This is the turning top of a quadcopter's outrunner motor: it joins the magnet-carrying steel ring, the shaft and the propeller, and runs at up to 7,600 rpm with 0.7 N·m and 30 N of upward thrust. Heights are from the motor's foot: the ring (bore 55.8 mm, outside 58 mm) ends at 19 mm; the 3.99 mm shaft is held tight, and its 6 mm collar fills 25 to 26.5 mm, flush with the propeller's seat, which takes two M3 screws, 12 mm apart, that reach 7.8 mm down. Below, the windings rise to 17.8 mm and need cooling air, and a bearing spring of 5.6 mm outside diameter ends at 18 mm. The yearly need is 1,600.

Balance at 7,600 rpm asks for one common axis, so the shaft's bore, the propeller seat and the ring's spigot are turned in one chucking. Aluminium 6061-T6 keeps the mass low, since the steel ring carries the magnetic flux.

The bore is 3.97 mm, a press fit on the shaft. The collar sits in a recess, so thrust pulls on the collar and not on the press fit. A spigot of 55.76 mm, 2.6 mm long, centres the ring for gluing.

The web is 2.5 mm thick and clears the windings by 0.7 mm. Six milled windows let air through and leave spokes 3.5 mm wide. At peak torque each spoke takes 4.7 N at its outer end: 4.7 × 12.5 / 5.1 = 12 MPa. An 18 mm boss gives the propeller screws 8 mm of thread, so their tips stop above the windings. A small nose, 5.4 mm across, reaches down to the spring.

The model, in CadQuery:

```python
"""Motor bell. With its shaft, ring and magnets it is spun and balanced, by putty inside the lip."""

import cadquery as cq

LEAD_IN = 0.4
BASE_H = 17
SHAFT_D = 4
SPRING_H = 1
JOURNAL_D = SHAFT_D - 0.01  # h5: it slides through the 684 bearings' bores of 4 0/-0.008, so no fitting force passes their balls
BELL_BORE = JOURNAL_D - 0.02  # H7: the shaft is pressed into the bell
COLLAR_D = 6
COLLAR_H = 1.5
BELL_D = 58
RING_BORE = 55.8
RING_TOP = 19
BELL_TOP = 21
WEB_Z = 18.5
BOSS_D, SEAT_Z, SEAT_SCREWS = 18, 26.5, 12  # propeller seat: two M3 12 mm apart; the 4 mm spigot that centres the propeller is the shaft's own top end
SPOKES, SPOKE_W, WINDOW_R, WINDOW_CORNER = 6, 3.5, (12.5, 25), 2.2


def pair(point):
    return [(side * point[0], point[1]) for side in (1, -1)]


def revolved(points):
    """A half section (radius, z), revolved about Z."""
    return cq.Workplane("XZ").polyline(points).close().revolve(360, (0, 0), (0, 1))


def bell_top():
    return [(BOSS_D / 2 - LEAD_IN, SEAT_Z), (BOSS_D / 2, SEAT_Z - LEAD_IN), (BOSS_D / 2, BELL_TOP + 2), (BOSS_D / 2 + 2, BELL_TOP), (BELL_D / 2 - 0.8, BELL_TOP), (BELL_D / 2, BELL_TOP - 0.8), (BELL_D / 2, RING_TOP)]


BELL_SPIGOT, BELL_LIP, BELL_NOSE = RING_BORE - 0.04, 53, 5.4
LIP_Z, NOSE_Z = RING_TOP - 2.6, BASE_H + SPRING_H


def bell_windows():
    spokes = cq.Workplane("XY").polarArray(BELL_D / 3, 0, 360, SPOKES).rect(BELL_D / 2, SPOKE_W).extrude(SEAT_Z)
    return (
        cq.Workplane("XY")
        .circle(WINDOW_R[1])
        .circle(WINDOW_R[0])
        .extrude(SEAT_Z)
        .cut(spokes)
        .edges("|Z")
        .fillet(WINDOW_CORNER)
    )


bore = BELL_BORE / 2
under = [(BELL_SPIGOT / 2, RING_TOP), (BELL_SPIGOT / 2, LIP_Z + 0.3), (BELL_SPIGOT / 2 - 0.3, LIP_Z), (BELL_LIP / 2, LIP_Z), (BELL_LIP / 2, WEB_Z), (BELL_NOSE / 2, WEB_Z), (BELL_NOSE / 2, NOSE_Z),
         (bore, NOSE_Z), (bore, SEAT_Z - COLLAR_H), (COLLAR_D / 2 + 0.1, SEAT_Z - COLLAR_H), (COLLAR_D / 2 + 0.1, SEAT_Z)]
bell = (
    revolved(bell_top() + under)
    .cut(bell_windows())
    .faces(">Z")
    .workplane(origin=(0, 0, SEAT_Z))
    .pushPoints(pair((SEAT_SCREWS / 2, 0)))
    .hole(3)
)

result = bell
```
